- A squeegee trails behind a scrubber's brush and swings round it on a flat ring. This part reaches from the ring to the squeegee's links.
- Datum: brush axis; x rearward, y sideways; height 0 on the ring's top.
- Ring: 160 to 205 mm in radius, with three tapped M6 holes at x 185, y −34, 0 and 34.
- The ring runs in fixed guides, whose flanges reach out to radius 166 mm. The bracket swings past them.
- Two link lugs hang from it at x 275, |y| 30 to 38, each 24 mm long in x.
- When the deck rises, two links press up against its underside near x 253, |y| 39.5 to 47.5, and so lift the squeegee.
- Lifted mass 5.5 kg; count three times that for shocks.
- Splashed with dirty water.
- Yearly need: 600.

This is a short cantilever with a flat underside, so it is one laser-cut plate of 5 mm S235. The lugs are welded to it, and it is powder coated as a unit.

It starts at x 171. The guides' flanges end at 166, so it swings past them with 5 mm to spare. It ends at x 289, 2 mm behind the lugs. A 3 mm fillet doesn't fit there, nor on the lugs' outer sides, where the links pass 1.5 mm away. So the lugs are welded along their inner sides and across their front ends.

The links decide its width. They press at up to 47.5 mm from the centreline, and the plate is 50 mm wide on each side at its narrow end, 56 mm at the ring.

Load: 5.5 kg × 9.81 × 3 = 162 N, 70 mm beyond the ring's edge, gives 11.3 N m. The plate is 108 mm wide there, so the stress is about 25 MPa. Three 6.6 mm holes take the screws from above.

The part in OpenSCAD (millimetres):

```openscad
// Swing bracket. Heights count from the floor: the ring's top, the brief's height 0, is at z 131.8.

$fn = 96;
eps = 0.01;

CLEAR_6 = 6.6;  // clearance hole for M6

HOUSING_TOP = 115;
DECK_T = 8;
DECK_TOP = HOUSING_TOP + DECK_T;
RING_T = 6;
GUIDE_FLANGE = 2.8;
RING_Z = DECK_TOP + GUIDE_FLANGE;
CARRIER_T = 5;
BRACKET_Z = RING_Z + RING_T;
BRACKET_BOLTS = [for (y = [-34, 0, 34]) [185, y]];
FLOAT_X = 275;
FLOAT_CHEEK_R = 12;

// Sharp corners of the tapered outline (x, half width) and their radii
INNER = [171, 56];
INNER_R = 10;
OUTER = [FLOAT_X + FLOAT_CHEEK_R + 2, 50];
OUTER_R = 6;
TAPER = atan((INNER.y - OUTER.y) / (OUTER.x - INNER.x));

// A pair of corner circles at x, touching the tapered sides from within
module corner_pair(x, r) {
    y = INNER.y - (x - INNER.x) * tan(TAPER) - r / cos(TAPER);
    for (side = [-1, 1])
        translate([x, side * y]) circle(r);
}

module outline() {
    hull() {
        corner_pair(INNER.x + INNER_R, INNER_R);
        corner_pair(OUTER.x - OUTER_R, OUTER_R);
    }
}

module bracket() {
    translate([0, 0, BRACKET_Z])
        difference() {
            linear_extrude(CARRIER_T) outline();
            for (p = BRACKET_BOLTS)
                translate([p.x, p.y, -eps])
                    cylinder(d = CLEAR_6, h = CARRIER_T + 2 * eps);
        }
}

bracket();
```
